Compressed air leaves this part as the jet that drives a vacuum ejector. Heights count from the top face of the diffuser on which it stands.

- Air use at most 110 L/min at 0.5 MPa; supply up to 0.7 MPa, proof 1.05 MPa
- Diffuser below: 6.45 mm outside, with a 5 mm bore 5.7 mm deep. In that bore's floor is the 2.6 mm throat that must catch the whole jet. Suction air enters the bore through two 3 mm side holes centred 3.8 mm down
- Jet and throat in line within 0.05 mm
- Plastic housing: bore about 6.6 mm; a step at 4.3 mm above the datum, with a 5.2 mm air inlet
- A 5 x 1 mm O-ring must keep supply air out of the suction space
- Air pushes the part down with 0.7 MPa x 34 mm² = 24 N
- Dry, filtered air, 5 to 50 °C
- 30,000 a year, one in each ejector

Air use fixes the throat. Choked flow is about 0.2 L/s per mm² and bar absolute, so 1.3 mm (1.33 mm²) at 6 bar absolute passes about 95 L/min. A throat of 1.5 mm would pass about 127, over the limit of 110.

Below the throat a cone of 12 degrees widens to 2 mm, so the air expands along a wall and leaves as a narrow supersonic jet. The tip ends 0.5 mm above the floor of the diffuser's bore, and the jet enters the 2.6 mm throat with 0.3 mm to spare all round.

Outside, the tip tapers to 2.6 mm, which leaves room in the 5 mm bore for the suction air.

The part is turned from aluminium bar and its inner cone is then reamed. A 4.97 mm spigot centres it in the diffuser with 0.015 mm play a side; the 6.4 mm body stays clear of the housing, so the moulded bore cannot push it off line. The O-ring groove leaves a 0.9 mm wall round the 3.2 mm inlet.

CAD program (CadQuery, mm):

```python
"""Nozzle. A slender cone keeps the jet narrow, and ends just above the diffuser's mouth; heights count from its shoulder"""

from math import radians, tan
import cadquery as cq

THICK = 16
DRAFT = 0.5  # on the mouldings' sides
RING_GROOVE = 1.3
BORE_D = 7.6
PLUG_H, SECOND_H, FIRST_H, NOZZLE_H = 14, 23.6, 17.9, 4  # shoulder to shoulder
FIRST_Z = PLUG_H + SECOND_H
NOZZLE_Z = FIRST_Z + FIRST_H
NOZZLE_THROAT = 1.3
SPIGOT_D = 5
NOZZLE_TIP, EXIT_D, EXIT_L, TIP_LAND = 5.2, 2, 3.3, 0.3  # the nozzle's reach and its widening cone
NOZZLE_D = 6.4
NOZZLE_RING = 2


def turn(corners):
    """Revolves (diameter, height) corners about z."""
    section = cq.Workplane("XZ").polyline([(d / 2, z) for d, z in corners]).close()
    return section.revolve(360, (0, 0, 0), (0, 1, 0))


def groove(at, root, width=RING_GROOVE):
    return (
        cq.Workplane("XY", origin=(0, 0, at - width / 2))
        .circle(THICK / 2)
        .circle(root / 2)
        .extrude(width)
    )


def jet_bore(z):
    return BORE_D - 2 * z * tan(radians(DRAFT))


nozzle = turn([
    (EXIT_D, -NOZZLE_TIP),
    (EXIT_D + 2 * TIP_LAND, -NOZZLE_TIP),
    (SPIGOT_D - 0.03, -1.2),
    (SPIGOT_D - 0.03, 0),
    (NOZZLE_D, 0),
    (NOZZLE_D, NOZZLE_H),
    (3.2, NOZZLE_H),
    (3.2, -0.8),
    (NOZZLE_THROAT, -1.37),
    (NOZZLE_THROAT, EXIT_L - NOZZLE_TIP),
])
nozzle = nozzle.cut(groove(NOZZLE_RING, round(jet_bore(NOZZLE_Z + NOZZLE_RING) - 1.6, 1)))

result = nozzle
```
